Needed: the rounded front right corner of a sprayer's hood, 200 a year. It joins the hood's front and side walls, so that branches slide past.

The datum is the corner's upright axis, with heights from the deck under the hood.
- Both walls are 1.5 mm steel sheet. Their outer faces lie 150 from the axis, and each wall ends level with it.
- Above a knee at 105, the front wall leans in by 115 for a rise of 75, and the side wall by 100 for the same rise. The corner must close the gap up to the undersides of both slopes. The slopes' sheets are cut round here: their undersides end about 148 from the axis, just inside the corner's sheet.
- A rubber edge trim, 1.5 thick under the edge, goes between corner and deck.
- The joints are ground flush and painted.
- There is no money for press tools.

A domed corner would need a die. This one is a plain quarter cylinder, which plate rolls can form from a flat blank, and the two slopes are carried on above it by their own sheets.

It is 1.5 mm DC01, like its neighbours, so that the welds join equal thicknesses. The outside radius is 150 mm, tangent to both walls, so the seams can be ground flush.

The laser cuts the top edge in the flat. After rolling it is about 102 mm high at each wall and peaks at about 133 mm near the middle, where the two slopes meet. The peak lies slightly off 45°, because the slopes differ. At its inner face the edge stops 0.3 mm below the slopes' undersides, so the corner can be pushed up into place before welding. The edge is cut square, so at the outer face it stands up to 0.8 mm above the line of those undersides; it clears the slopes' sheets because they end inside it.

The lower edge stands 1.5 mm above the deck, the thickness of the trim.

CAD program (FreeCAD, mm):

```python
"""Front right corner. Its upright axis is z, and the deck lies at z = 700; x points to the sprayer's front, -y to its right."""

import FreeCAD as App
import Part
from FreeCAD import Vector
from math import atan, pi, tan

SKIN = 1.5
BODY_X = 950
BODY_Y = 600
BAND_TOP = 700
HOOD_TOP, HOOD_KNEE, HOOD_SIDE_RUN, HOOD_END_RUN, HOOD_R = 880, 805, 100, 115, 150
TRIM_T = 1.5
HOOD_RISE, CORNER_X, CORNER_Y = HOOD_TOP - HOOD_KNEE, BODY_X - HOOD_R, BODY_Y - HOOD_R


def slope_of(wall, run):
    """A hood slope on the sheet's inside: its angle, and where it leaves the top."""
    a = atan(HOOD_RISE / run)
    return a, wall - run - SKIN * tan(a / 2)


SIDE_SLOPE, END_SLOPE = slope_of(BODY_Y, HOOD_SIDE_RUN), slope_of(BODY_X, HOOD_END_RUN)

hand = -1
r, low = HOOD_R - SKIN, BAND_TOP + TRIM_T


def above_slope(slope, corner, out, across):
    """The space above a slope, 0.3 under the hood's inside; its underside is level across the sheet's thickness."""
    a, start = slope
    centre = Vector(0, 0, HOOD_TOP - SKIN - 0.3 + (start - corner) * tan(a))
    drop = Vector(0, 0, r * tan(a))
    edges = []
    for radius in (r - 5, HOOD_R + 5):
        ellipse = Part.Ellipse(centre + out * radius - drop, centre + across * radius, centre)
        edges.append(Part.Arc(ellipse, -0.1, pi / 2 + 0.1).toShape())
    return Part.makeRuledSurface(edges[0], edges[1]).extrude(Vector(0, 0, HOOD_R))


front, side = Vector(1, 0, 0), Vector(0, hand, 0)

profile = Part.Face(Part.makePolygon([
    Vector(r, 0, low),
    Vector(HOOD_R, 0, low),
    Vector(HOOD_R, 0, HOOD_TOP),
    Vector(r, 0, HOOD_TOP),
    Vector(r, 0, low),
]))
skin = profile.revolve(Vector(0, 0, 0), Vector(0, 0, hand), 90)
skin = skin.cut(above_slope(END_SLOPE, CORNER_X, front, side))
skin = skin.cut(above_slope(SIDE_SLOPE, CORNER_Y, side, front))

result = skin
Part.show(result)
```
